Five levers on a hand orthosis each swing through up to 100°, once a second, for an hour a day. They need bearings that run without oil, because skin and fabric are close by.

Each lever's hub is clear plastic, 3.6 mm thick, with a 6.0 mm bore and a flat of 10.5 mm round it on one side. It turns on a steel pin of 2.98 mm, between two cheeks 5.6 mm apart. The pin carries up to about 65 N in use, and some 500 N for a moment if a hand forces a lever onto its stop. Fingers also pull sideways, and the lever mustn't jam on its pin or rub the cheeks when they do. The bearing goes in from both sides of the hub, two to a lever, and must stay in by itself. That makes 1,500 a year.

Acetal runs dry on steel and doesn't mind sweat. The piece is small and round, so it is turned from bar, bored and parted in one chucking, which keeps bore and spigot true to each other.

The spigot is 6.05 mm, a light press in the 6.0 mm bore that won't split a plastic hub. It is 1.7 mm long, so two of them leave 0.2 mm between their ends. The flange is 10 x 0.9 mm: hub and flanges make 5.4 mm, with 0.2 mm of play between the cheeks.

The bore is 3.2 mm, loose on purpose. The flanges' outer edges are chamfered by 0.3 mm, so their flat faces are 9.4 mm across and meet the cheeks at a tilt of 0.2 / 9.4, or 1.2°. The bores would cock on the pin only at 0.22 / 5.4, or 2.3°. So the wide flanges take a side pull and the pin stays free. At 65 N the pair sees 65 / (3 × 5.2) = 4 MPa, and at 500 N about 32 MPa.

The model, in FreeCAD:

```python
"""Pivot bush. Its flange lies on z = 0."""

import FreeCAD as App
import Part
from FreeCAD import Vector

LEAD_IN = 0.3
LEVER_BORE = 6
PIVOT_BUSH_BORE, PIVOT_BUSH_L, PIVOT_BUSH_GRIP, PIVOT_FLANGE = 3.2, 1.7, 0.05, (10, 0.9)


def turned(corners):
    """A round piece about z from its half section (radius, z)."""
    points = [Vector(r, 0, z) for r, z in corners]
    profile = Part.Face(Part.makePolygon(points + points[:1]))
    return profile.revolve(Vector(0, 0, 0), Vector(0, 0, 1), 360)


bore, spigot, (across, high) = PIVOT_BUSH_BORE / 2, (LEVER_BORE + PIVOT_BUSH_GRIP) / 2, PIVOT_FLANGE

result = turned([(bore, high), (across / 2 - LEAD_IN, high), (across / 2, high - LEAD_IN), (across / 2, 0), (spigot, 0), (spigot, LEAD_IN - PIVOT_BUSH_L),
                 (spigot - LEAD_IN, -PIVOT_BUSH_L), (bore, -PIVOT_BUSH_L)])
Part.show(result)
```
